The lance of a pressure washer must come off its gun by hand, and this piece is the lance's half of that joint. Measured from its gun-side end face, the gun's coupling puts a 13.9 mm spigot with an O-ring 9 mm into it, while the coupling's M22 x 1.5 nut reaches 14 mm over its outside; at the far end it takes the lance pipe, whose G 1/4 thread goes 12 mm in and whose faced end seals on a flat copper ring of 8 x 11.5 x 1 mm. It sees water at up to 240 bar and frequent coupling with wet hands, and 6,000 a year are needed.

Frequent screwing against a coupling nut calls for a metal that neither rusts nor seizes easily, so I turn it from free-cutting brass, C360. The bar is 24 mm hexagon, which leaves flats for holding the piece while the pipe is tightened.

The M22 end is 15 mm long up to the hexagon, so the nut's 14 mm never touches it and the coupling can close on the end face. The bore there is 14 mm and 11 mm deep, 2 mm more than the spigot needs, with a tapered lead-in that spares the O-ring. About 2.9 mm of wall remains under the thread: 24 x 14 / 5.8 = 58 MPa of hoop stress on average. In so thick a wall it is higher at the bore, 24 x (19.8² + 14²) / (19.8² - 14²) = 72 MPa, which is still well below the 170 MPa or so at which this brass yields.

The bore then narrows to 8 mm, which forms the floor of the pipe's socket. That socket is 13 mm deep: 12 mm for the pipe and 1 mm for the ring. An undercut of 13.6 mm behind the G 1/4 thread gives the tool room to run out. The 19 mm outside leaves 2.7 mm of wall round it.

The model, in CadQuery:

```python
"""Lance nipple."""

import math

import cadquery as cq

G_14 = 13.16
M22 = (22, 1.5)
PLUG_FLATS = 24
LEAD, LEAD_L = 1, 0.87  # a 30 degree lead-in: on the diameter, and along it
SOCKET = 13


def solid(outside):
    """A body of revolution from a run of (diameter, z) that is closed along the axis."""
    points = [(0, outside[0][1]), *[(d / 2, z) for d, z in outside], (0, outside[-1][1])]
    return cq.Workplane("XZ").polyline(points).close().revolve(360, (0, 0), (0, 1))


def rod(d, z0, z1):
    return cq.Workplane("XY", origin=(0, 0, z0)).circle(d / 2).extrude(z1 - z0)


def hexagon(flats, z0, z1):
    corners = flats / math.cos(math.pi / 6)
    return cq.Workplane("XY", origin=(0, 0, z0)).polygon(6, corners).extrude(z1 - z0)


def head(flats, z0, z1):
    """Corners of a chamfered hexagon."""
    return [(flats - 0.4, z0), (1.16 * flats, z0 + 0.09 * flats), (1.16 * flats, z1 - 0.09 * flats), (flats - 0.4, z1)]


def stud(d, pitch, tip, shoulder):
    """Corners of a thread from its tip to the relief at its shoulder."""
    root, relief = round(d - 1.5 * pitch, 1), shoulder - round(2 * pitch)
    return [(root, tip), (d, tip + (d - root) / 2), (d, relief), (root, relief), (root, shoulder)]


LANCE_NIPPLE = [*stud(*M22, 0, 15), *head(PLUG_FLATS, 15, 21), (19, 21), (19, 36), (18, 36.5)]  # M22 x 1.5 with a 14 mm bore
NIPPLE_FLOOR = LANCE_NIPPLE[-1][1] - SOCKET
NIPPLE_RELIEF = (13.6, NIPPLE_FLOOR + 0.6, NIPPLE_FLOOR + 3.1)
NIPPLE_BORE = [(14 + LEAD, 0), (14, LEAD_L), (14, 11), (8, 11), (8, NIPPLE_FLOOR), (11.8, NIPPLE_FLOOR), (11.8, NIPPLE_RELIEF[1]), (G_14, NIPPLE_RELIEF[1]), (G_14, NIPPLE_FLOOR + SOCKET)]

result = (
    solid(LANCE_NIPPLE)
    .intersect(hexagon(PLUG_FLATS, LANCE_NIPPLE[0][1], LANCE_NIPPLE[-1][1]))
    .cut(solid(NIPPLE_BORE))
    .cut(rod(*NIPPLE_RELIEF))
)
```
